When a foot of a walking space arm nears its fixture, this ring leads it in. The foot may arrive 2 mm off centre and must fit only one way round. Other features locate it at the end, so the seated ring should keep 0.5 mm of play. We need 12 a year.

It stands on the foot's face plate, the datum. There a hub, 29.96 mm across and 5 mm high, centres it. At 28 mm radius the plate has 6 mm pins at 60°, 180° and 300°, 5 mm high, with M5 threads 20° to either side of each. Three claws, 24 mm wide, at 0°, 120° and 240°, draw in to 39.8 mm radius.

The fixture's titanium socket, cut to suit the ring, lies 21 to 46 mm ahead of the plate and starts with a 30° lead-in, 7 mm deep. A clumsy approach can push the tip sideways with 1.6 kN.

A round ring small enough to clear the claws would be under 80 mm across and could turn. I use three lobes of 52 mm radius with a flat behind each claw. Two flats lie 39 mm from the axis, 0.8 mm clear of an open claw. The third lies at 37 mm, so the ring enters its socket in one position only.

The ring is 43.5 mm tall, and its last 4.5 mm slope at 30° all round. Together with the socket's lead-in and play this catches (4.5 + 7) × tan 30° + 0.5 = 7.1 mm at first touch.

Titanium grade 2 takes knocks on a thin edge at little more than half the weight of steel. The hollow wall is 4 mm, down to 1.4 mm at the tip. Against a titanium socket it could gall, so the socket needs a hard coating.

A 5 mm floor takes pins and screws. A push of 1.6 kN at the tip loads a screw with about 1.6 × 43.5 × 2 / (6 × 28) = 0.8 kN.

The hub already centres the ring, and three pin holes of 6.03 mm would leave only 0.015 mm round each pin. Holes placed to ±0.02 mm may not go over all three, so those at 60° and 300° are 6.2 mm, and the one at 180° is a slot along the radius, 6.03 mm wide and 6.2 mm long. A third 6.2 mm hole would let the ring turn by 0.1 / 28 × 52 = 0.19 mm at its lobes. The slot lets it turn by only 0.015 / 28 × 52 = 0.03 mm, which leaves it the 0.5 mm of play.

The model, in CadQuery:

```python
"""Coupling ring. z = 0 is the flange that the foot is bolted to, so the face plate lies at z = 156 and the ring's tip at 199.5."""

import math
import cadquery as cq

TIP = 305.5                       # end pitch axis to the tip of the coupling ring
FACE = 81                         # from that axis to the flange of the arm's last housing
STACK = 25                        # from there to the flange that the foot is bolted to
LEAD = 0.5                        # lead-in chamfer
CLEAR = {2.5: 2.9, 3: 3.4, 4: 4.5, 5: 5.5, 8: 8.5}      # clearance holes
OUT_FACE = FACE + STACK
TIP_Z = TIP - OUT_FACE
RIM_NOTCHES = (60, 180, 300)
PLATE_FACE = 156
CLAW_ANGLES = (0, 120, 240)
COUPLING_R, COUPLING_FLATS, COUPLING_CORNER, COUPLING_WALL, COUPLING_BASE = 52, (37, 39, 39), 11, 4, 5
RAMP = 30
RING_LEAD = 4.5
COUPLING_PILOT_R = 15
COUPLING_SCREW_R = 28
COUPLING_PIN_HOLE = 6.2           # clears its pin, as the hub alone centres the ring
COUPLING_SLOT_W, COUPLING_SLOT_AT = 6.03, 180      # the third pin clocks the ring, in a slot along the radius


def polar(r, angle):
    return r * math.cos(math.radians(angle)), r * math.sin(math.radians(angle))


COUPLING_SPOTS = [polar(COUPLING_SCREW_R, a + side * 20) for a in RIM_NOTCHES for side in (1, -1)]
COUPLING_PIN_SPOTS = [polar(COUPLING_SCREW_R, a) for a in RIM_NOTCHES if a != COUPLING_SLOT_AT]
RING_FLOOR = PLATE_FACE + COUPLING_BASE


def lobes(grow=0.0):
    """Three lobes, with a flat behind each claw. The deeper flat is a key: the ring enters its socket one way round only."""
    flats = [
        cq.Location(cq.Vector(*polar(flat + grow + 10, angle), 0), cq.Vector(0, 0, 1), angle)
        for angle, flat in zip(CLAW_ANGLES, COUPLING_FLATS)
    ]
    return (
        cq.Sketch()
        .circle(COUPLING_R + grow)
        .push(flats)
        .rect(20, 2 * COUPLING_R, mode="s")
        .reset()
        .vertices()
        .fillet(COUPLING_CORNER + grow)
        .reset()
    )


shoulder = TIP_Z - RING_LEAD
coupling = (
    cq.Workplane("XY", origin=(0, 0, PLATE_FACE))
    .placeSketch(lobes())
    .extrude(shoulder - PLATE_FACE)
    .copyWorkplane(cq.Workplane("XY", origin=(0, 0, shoulder)))
    .placeSketch(lobes())
    .extrude(RING_LEAD, taper=RAMP)
)

# pocket, then the holes through its floor
coupling = (
    coupling.copyWorkplane(cq.Workplane("XY", origin=(0, 0, RING_FLOOR)))
    .placeSketch(lobes(-COUPLING_WALL))
    .cutBlind(TIP_Z - RING_FLOOR)
    .pushPoints([(0, 0)])
    .circle(COUPLING_PILOT_R)
    .cutBlind(-COUPLING_BASE)
    .pushPoints(COUPLING_SPOTS)
    .circle(CLEAR[5] / 2)
    .cutBlind(-COUPLING_BASE)
    .pushPoints(COUPLING_PIN_SPOTS)
    .circle(COUPLING_PIN_HOLE / 2)
    .cutBlind(-COUPLING_BASE)
    .pushPoints([polar(COUPLING_SCREW_R, COUPLING_SLOT_AT)])
    .slot2D(COUPLING_PIN_HOLE, COUPLING_SLOT_W, COUPLING_SLOT_AT)
    .cutBlind(-COUPLING_BASE)
)

# lead-in of the pilot bore
result = coupling.edges(cq.selectors.NearestToPointSelector((0, 0, PLATE_FACE))).chamfer(LEAD)
```
